A 7.5 kg drone battery, 170 × 240 × 92 mm, is set down on a drawer and strapped there; four pieces must guide it in and keep it from shifting sideways. Take one upright corner of the pack as datum. The drawer is a 3 mm plate, on which a 3 mm foam pad lifts the pack. Guide rails stand 12 mm outward of the pack's long side, and the drawer's front edge lies 11 mm beyond its end. There are 6 mm free below the drawer. The pack's lower long edges have a 6 mm radius. Allow for 1 g sideways, 74 N shared by two pieces. Packs vary slightly and are changed in gloves. The yearly number is 400.

An angle with two equal legs locates the pack in both directions. Because it is symmetrical about its diagonal, one piece serves all four corners. At 400 a year I print it in PA12, which is tough and kind to the pack's case.

It stands 1 mm off the pack for variation. The legs are 10 mm thick, which leaves 1 mm to the guide rail and ends flush with the drawer's front edge. Each inner face is 36 mm long.

The height is 15 mm. A 3 mm chamfer round the top leads the pack in and leaves upright faces to 12 mm. The pack's rounded edge ends 9 mm above the drawer, so only 3 mm of its long side bears; for 37 N that is enough.

Each leg has a 2.7 mm pilot hole from below, 12 mm deep, for a 3.5 mm tapping screw through the drawer. Two screws keep the piece from turning.

The part in CadQuery (millimetres):

```python
"""Battery corner. The pack drops in between four of these on its drawer; its straps keep it down. The origin is in the inside corner."""

import cadquery as cq

TAPPING_PILOT = 2.7
CORNER_L = 36
CORNER_W = 10
CORNER_H = 15
CORNER_RAMP = 3
CORNER_SCREW = 29

CORNER_HOLES = [(-CORNER_SCREW, CORNER_W / 2), (CORNER_W / 2, -CORNER_SCREW)]

corner = (
    cq.Workplane("XY")
    .polyline([(0, 0), (0, -CORNER_L), (CORNER_W, -CORNER_L), (CORNER_W, CORNER_W), (-CORNER_L, CORNER_W), (-CORNER_L, 0)])
    .close()
    .extrude(CORNER_H)
    .faces(">Z")
    .edges()
    .chamfer(CORNER_RAMP)
)

holes = (
    cq.Workplane("XY")
    .pushPoints(CORNER_HOLES)
    .circle(TAPPING_PILOT / 2)
    .extrude(CORNER_H - CORNER_RAMP)
)

result = corner.cut(holes)
```
